Two of a drone's motor pods carry a 2.4 and 5.8 GHz antenna on top, and each antenna needs a cover that lets radio through and survives knocks and rain. That makes 16,000 a year.

Take x outward along the arm and z up, in mm. The pod's shoulder is at z 24. From it rises a spigot to z 32, spanning x 8.3 to 29.7 and y ±12.9 at its foot, with its two outboard corners cut back by about 3.3 x 3.9 and all sides leaning in 5.3°. Its inboard face has a pilot hole for a 2.2 mm thread-forming screw at y 0, z 28.5.

On the spigot stands the antenna: a foot from x 11 to 18, y ±8, 2 high, and a blade 1.2 thick at x 17, y ±7.5, up to z 84. The cover mustn't touch the blade.

Polycarbonate passes both radio bands and takes knocks, and the shape is a simple hollow cap for a mould.

The wall is 1.3 mm. Up to z 38 the cap follows the spigot's 5.3° lean, so it drops on easily and seats snugly all round. Above that it tapers more gently to a top at z 88.5. Inside, that leaves about 3 mm over the blade's tip.

One 2.2 mm screw at z 28.5 holds it. The inboard wall leans, so a small flat pad stands out there and gives the head a square seat. Its hole runs across the draw and takes the mould's only slide. The foot ends 0.4 mm above the pod's shoulder, so a gate mark on the edge can't keep the cap from seating.

The part in build123d (millimetres):

```python
"""Antenna cover."""

import math
from build123d import *

GATE_RELIEF = 0.4
SMALL_FILLET = 0.6
TOWER_TOP = 24
MAST_TOP = 32
MAST_SCREW_Z = 28.5
ANTENNA_TOP = 88.5
CUT = Mode.SUBTRACT


def cos(degrees):
    return math.cos(math.radians(degrees))


def tan(degrees):
    return math.tan(math.radians(degrees))


def rectangle(width, height, radius=0, at=(0, 0)):
    return [(at[0] + i * width / 2, at[1] + j * height / 2, radius) for i, j in ((1, -1), (1, 1), (-1, 1), (-1, -1))]


def outline(corners, inset=0):
    """A sketch through corners (x, y) or (x, y, radius), drawn inward by inset."""
    points = [Vector(c[0], c[1]) for c in corners]
    hand = math.copysign(1, sum(a.cross(b).Z for a, b in zip(points, points[1:] + points[:1])))
    turns = []
    for k, corner in enumerate(corners):
        come, go = (points[k] - points[k - 1]).normalized(), (points[(k + 1) % len(points)] - points[k]).normalized()
        inward = Vector(-come.Y - go.Y, come.X + go.X) * (hand / (1 + come.dot(go)))
        tip, bend = points[k] + inward * inset, come.get_angle(go)
        if len(corner) < 3 or not corner[2]:
            turns.append([tip])
            continue
        radius = max(corner[2] - math.copysign(1, come.cross(go).Z * hand) * inset, 0.2)
        run, rise = radius * tan(bend / 2), radius * (1 / cos(bend / 2) - 1)
        turns.append([tip - come * run, tip + (go - come).normalized() * rise, tip + go * run])
    edges = []
    for turn, following in zip(turns, turns[1:] + turns[:1]):
        if len(turn) == 3:
            edges.append(Edge.make_three_point_arc(*turn))
        if (following[0] - turn[-1]).length > 1e-6:
            edges.append(Edge.make_line(turn[-1], following[0]))
    return Face(Wire(edges))


def level(axis, at):
    """The sketch plane across an axis: its coordinates are (y, z), (x, z) or (x, y)."""
    return {"X": Plane.YZ.offset(at), "Y": Plane.XZ.offset(-at), "Z": Plane.XY.offset(at)}[axis]


def lofted(sections, axis="Z"):
    """A ruled solid through sections (place on the axis, corners, inset)."""
    return Solid.make_loft([level(axis, at) * outline(*section).outer_wire() for at, *section in sections], ruled=True)


def rim(solid, axis, *places):
    """The edges that lie across an axis at these places."""
    k = "XYZ".index(axis)
    return [edge for edge in solid.edges() if any(all(abs(tuple(edge @ t)[k] - at) < 0.001 for t in (0, 0.5, 1)) for at in places)]


def rounded(solid, radius, axis, *places):
    """Fillets the edges of a room or a skin that lie across an axis at these places."""
    return solid.fillet(radius, rim(solid, axis, *places))


def round_solid(at, way, d, length, draft=0):
    end_d, plane = d - 2 * length * tan(draft), Plane(at, z_dir=way)
    return Solid.make_cone(d / 2, end_d / 2, length, plane) if draft else Solid.make_cylinder(d / 2, length, plane)


def bore(at, way, d, length, draft=0):
    add(round_solid(at, way, d, length, draft), mode=CUT)


MAST = [(7, -14.2, 4), (27, -14.2, 4), (31, -9.5, 4), (31, 9.5, 4), (27, 14.2, 4), (7, 14.2, 4)]  # the foot of the antenna cover
COVER_WALL, MAST_DRAFT = 1.3, 5.3


def antenna_skin(inset=0):
    tip = [(9.5, -11, 3), (24.5, -11, 3), (26.8, -8, 2), (26.8, 8, 2), (24.5, 11, 3), (9.5, 11, 3)]
    crown = [(ANTENNA_TOP - inset, tip, inset)] if inset else [(ANTENNA_TOP - 1, tip), (ANTENNA_TOP, tip, 0.9)]
    return lofted([(TOWER_TOP, MAST, inset), (TOWER_TOP + 14, MAST, inset + 14 * tan(MAST_DRAFT)), *crown])


ANTENNA_SCREW_SEAT, ANTENNA_FOOT = 6.6, TOWER_TOP + GATE_RELIEF

with BuildPart() as cover:
    add(antenna_skin())
    add(lofted([(TOWER_TOP, rectangle(4, 12, 0.8, (ANTENNA_SCREW_SEAT + 2, 0))), (MAST_TOP, rectangle(4, 11, 0.8, (ANTENNA_SCREW_SEAT + 2, 0))),
                (MAST_TOP + 8, rectangle(2, 9, 0.8, (9.6, 0)))]))
    add(rounded(antenna_skin(COVER_WALL), SMALL_FILLET, "Z", ANTENNA_TOP - COVER_WALL), mode=CUT)
    bore((ANTENNA_SCREW_SEAT, 0, MAST_SCREW_Z), (1, 0, 0), 2.4, 3)
    split(bisect_by=level("Z", ANTENNA_FOOT))

result = cover.part
```
